Eight die springs return a press tool after each hit. This plate gathers their force and passes it up to the tool's head.

Take heights from the support ring on which the springs stand. They are 19.2 mm across, on a 48.5 mm radius at 45 degree spacing, and end 35.5 mm up. On each lies the collar of a headed pin, 18 mm across and 2 mm thick; the pin's 9.8 mm shank goes on 1.75 mm above the collar. The head's flat underside is at 39.5 mm and 70 mm across. A 59.8 mm column runs through the middle.

Each spring gives 56 N/mm and is squeezed 13.5 mm at full stroke, 6.05 kN in all, up to 300 times a minute. The plate goes down 11 mm with the head. Setters also grip its rim to turn the unit by hand, often with oily fingers. The tool may be no wider than 133.5 mm. We build 1,000 a year.

The springs push up at 48.5 mm radius, but the head only reaches 35 mm, so the plate is bent at every hit. I turn it from 42CrMo4, drill it and heat treat it for strength.

The collars end at 37.5 mm and the head starts at 39.5 mm, which leaves 2 mm of floor over each spring. The plate is 10 mm thick with pockets 20 mm wide and 8 mm deep, so 6 mm of each spring stands inside and cannot wander. A 10 mm hole in each floor takes the pin's end, which stays 0.25 mm below the top.

A 74 mm boss under the plate makes it 14 mm thick round the bore, near the head's edge where the bending is greatest. It stops 1.5 mm short of the pockets. The 60 mm bore clears the column by 0.1 mm a side, and the boss gives it more length against tilting.

At 125 mm across, 4 mm of wall remains outside the pockets. The upper rim is rounded 1.2 mm for the setter's hand.

The part in FreeCAD (millimetres):

```python
"""Spring plate, with z = 0 at its underside outside the boss, 29.5 mm above the support ring."""

import math

import FreeCAD as App
import Part
from FreeCAD import Vector

EDGE = 0.5
PLATE_D = 125
PLATE_T = 10
PLATE_ROUND = 1.2
BOSS_D, BOSS_H, POCKET_D, POCKET_H = 74, 4, 20, 8
SPRINGS, SPRING_R, SPRING_START = 8, 48.5, 22.5
ROD_D = 10
DRIVER_D = 60


def disc(d, low, high, x=0, y=0):
    return Part.makeCylinder(d / 2, high - low, Vector(x, y, low))


def rims(part, *circles):
    """The circular edges of those (diameter, height)."""
    return [e for e in part.Edges if isinstance(e.Curve, Part.Circle) for d, z in circles
            if abs(2 * e.Curve.Radius - d) < 1e-3 and abs(e.Curve.Center.z - z) < 1e-3]


plate = disc(PLATE_D, 0, PLATE_T).fuse(disc(BOSS_D, -BOSS_H, 0)).removeSplitter()
plate = plate.cut(disc(DRIVER_D, -BOSS_H - 1, PLATE_T + 1))
plate = plate.makeFillet(PLATE_ROUND, rims(plate, (PLATE_D, PLATE_T), (BOSS_D, 0)))
plate = plate.makeChamfer(EDGE, rims(plate, (PLATE_D, 0), (DRIVER_D, -BOSS_H), (DRIVER_D, PLATE_T)))

for i in range(SPRINGS):
    angle = math.radians(SPRING_START + i * 360 / SPRINGS)
    x, y = SPRING_R * math.cos(angle), SPRING_R * math.sin(angle)
    plate = plate.cut(disc(ROD_D, -1, PLATE_T + 1, x, y))
    plate = plate.cut(disc(POCKET_D, -1, POCKET_H, x, y))

result = plate
Part.show(result)
```
